The hexagonal nozzle head of a washfountain is closed by a flat 6 mm cover, which lies on the top edges of the 2 mm stainless 304 walls. Four tabs inside the head receive the cover's screws.

Requirements, measured from a wall's inner face and top edge:
- The screw's axis is 8.5 mm in from the wall, at the middle of a face 218 mm wide.
- The screw is M5. It reaches 5 mm below the wall's top edge, and the cover must lie flat on that edge.
- The cover overhangs the wall's outer face by 6.5 mm. A person of 1,100 N on that overhang levers the cover up about the wall, and one screw may see 1,100 × 6.5/10.5 = 680 N upward.
- Splashed and cleaned daily; the cover comes off for service.
- Four per head, 600 a year.

A small plate welded to the wall, flush with its top edge, is enough if it is 80 mm wide; at 24 mm, it would overload the wall. I cut it by laser from 5 mm 304, the wall's own material. The thickness comes from the screw, which reaches just 5 mm down: that gives six turns of M5 thread without a separate nut.

The tab is 80 mm wide and 18 mm deep, with the hole 8.5 mm from the welded edge. At the weld the screw's pull gives 680 × 8.5 = 5,800 N·mm on 80 × 5²/6 = 333 mm³, or 17 MPa.

The 2 mm wall behind the weld takes more, since the cover also presses on its outer edge: the person's weight is 6.5 + 1 = 7.5 mm out from the middle of the wall's thickness, which makes 1,100 × 7.5 = 8,250 N·mm. There a tab 24 mm wide would fail: 24 × 2²/6 = 16 mm³ gives about 520 MPa, against a yield of about 205 MPa for 304, so the wall would bend. So the tab is 80 mm wide and welded along that whole edge; the wall then has 80 × 2²/6 = 53 mm³ and sees about 155 MPa.

The two inner corners are rounded to 5 mm, since hands and tubes pass them inside the head. The thread is tapped after welding, so heat and spatter can't spoil it.

The model, in FreeCAD:

```python
"""Head tab. The origin is on the screw's axis, at the tab's underside:
the wall's inner face is at x = 8.5 and its top edge at z = 5."""

import FreeCAD as App
import Part
from FreeCAD import Vector

SHEET = 2
PLATE = 5
M5 = (5, 0.8)
HEAD_AF = 381
HEAD_IN = HEAD_AF / 2 - SHEET
TOP_SCREW_R = 180
TAB_W, TAB_L = 80, 18  # the width spreads the load along the 2 mm wall

x_wall = HEAD_IN - TOP_SCREW_R
tab = Part.makeBox(TAB_L, TAB_W, PLATE, Vector(x_wall - TAB_L, -TAB_W / 2, 0))
corners = [
    e
    for e in tab.Edges
    if e.BoundBox.ZLength > PLATE / 2 and e.CenterOfMass.x < 0
]
tab = tab.makeFillet(PLATE, corners)
tab = tab.cut(Part.makeCylinder(M5[0] / 2, PLATE + 2, Vector(0, 0, -1)))

result = tab
Part.show(result)
```
